The nose of a 2.7 kg floor robot stands on a swivelling caster. Design the piece that holds the roller. Heights are from the floor, other sizes from the swivel axis.

- Roller: 20 mm diameter, 12 mm wide over its hub, turning on a fixed steel pin of 3 x 20 mm at height 10 mm.
- Stem: steel, 4 mm, with a 7 mm head 1.3 mm thick at its lower end. It turns in the chassis, where a clip on its upper end keeps it from dropping out, and this piece must turn with it.
- The chassis has a round well with its roof at 27 mm. Its radius is 18 mm at the mouth, at height 10 mm, and 17.7 mm at the roof. Toward the robot's nose the chassis's underside slopes up, and the well's rim with it, to 13.8 mm at the front.
- Load: up to 10.5 N upward from the floor.
- The roller must trail by itself in any direction of travel, inside the well.
- Door thresholds meet this piece before the roller and must not stop it.
- Hair and grit are normal. 50,000 a year.

The piece turns against the chassis and slides over threshold edges, so I take acetal, which does both unlubricated. It is moulded, with one slide for the pin's holes.

The roller trails by 6 mm. It then sweeps a radius of 16 mm and keeps about 2 mm from the well's mouth. A 33 mm plate closes most of the well above it, with 1.2 mm of air all round. Only an 8 mm boss bears on the roof. Its small radius keeps the friction torque low, at a pressure of about 0.3 MPa.

Two cheeks, 3 mm thick at the root, stand 12.4 mm apart there, so the 12 mm hub runs free. Their lower edges are skids: a ramp of about 27° falls from 7 mm to 3.5 mm above the floor and leads an edge down to the roller. Carried on to the cheeks' front ends, this ramp would start too low. The sloping chassis lets an edge come in at up to about 12.1 mm there, and the ends would be upright and blunt above 10.5 mm, so a threshold higher than that would catch on them and could stop the robot. Each front end is therefore bevelled, from 13 mm above the floor at its tip down to the ramp at 7 mm, which is a slope of about 42°.

Stem and pin are pressed into holes 0.08 mm under their size. The stem's head lies under the plate, so the piece can't drop off when the robot is lifted.

The part in OpenSCAD (millimetres):

```openscad
/* Caster fork. Its cheeks are skids, which lead a threshold's edge down to the roller. */

$fn = 96;

DRAFT = 0.6;
GRIP = 0.08;
LEAD_IN = 0.4;
BELLY = 10;
CASTER_TRAIL = 6;
CASTER_D = 20;
CASTER_TOP = 27;
STEM_D = 4;
SIDES = [1, -1];
eps = 0.01;

top = CASTER_TOP - 0.1;
axle = CASTER_D / 2;
plate_bottom = top - 3.7;
cheek_size = [3, 26.6];

// The cheek's section at height z; the draft narrows it downward from the plate.
function cheek_at(z) = [for (s = cheek_size) s - 2 * (plate_bottom - z) * tan(DRAFT)];

// Side view of a cheek, with y to the right and z up.
module skid() {
    toe = CASTER_TRAIL + 4;
    // the steeper bevel in front takes the highest edges that the sloping chassis lets in
    hull() {
        polygon([[-14, top - 3], [-14, BELLY + 3.5], [-6.8, 7], [12.5, top - 3]]);
        translate([toe - 3.5 * tan(atan2(top - 6.5, 12.5 - toe) / 2), 3.5 + 3.5])
            circle(r = 3.5);
        translate([8 * tan(atan2(3.5, 6.8) / 2), 3.5 + 8])
            circle(r = 8);
    }
}

module cheek() {
    height = top - 2.5;
    low = cheek_at(0);
    high = cheek_at(height);
    translate([0, -0.3, 0])
        linear_extrude(height, scale = [high[0] / low[0], high[1] / low[1]])
            square(low, center = true);
}

difference() {
    union() {
        translate([0, 0, plate_bottom])
            cylinder(d = 33, h = 2.2, $fn = 192);
        translate([0, 0, top - 2])
            cylinder(d = STEM_D + 4, h = 2);
        intersection() {
            for (side = SIDES)
                translate([side * 7.7, 0, 0])
                    cheek();
            rotate([90, 0, 90])
                linear_extrude(20, center = true)
                    skid();
        }
    }

    // Stem bore and its lead-in
    translate([0, 0, plate_bottom - 1])
        cylinder(d = STEM_D - GRIP, h = 3.7 + 2);
    translate([0, 0, plate_bottom - eps])
        cylinder(r1 = (STEM_D - GRIP) / 2 + LEAD_IN + eps,
                 r2 = (STEM_D - GRIP) / 2 - 0.2,
                 h = LEAD_IN + 0.2 + eps);

    // Axle bore
    translate([0, CASTER_TRAIL, axle])
        rotate([90, 0, 90])
            cylinder(d = 3 - GRIP, h = 20, center = true);
}
```
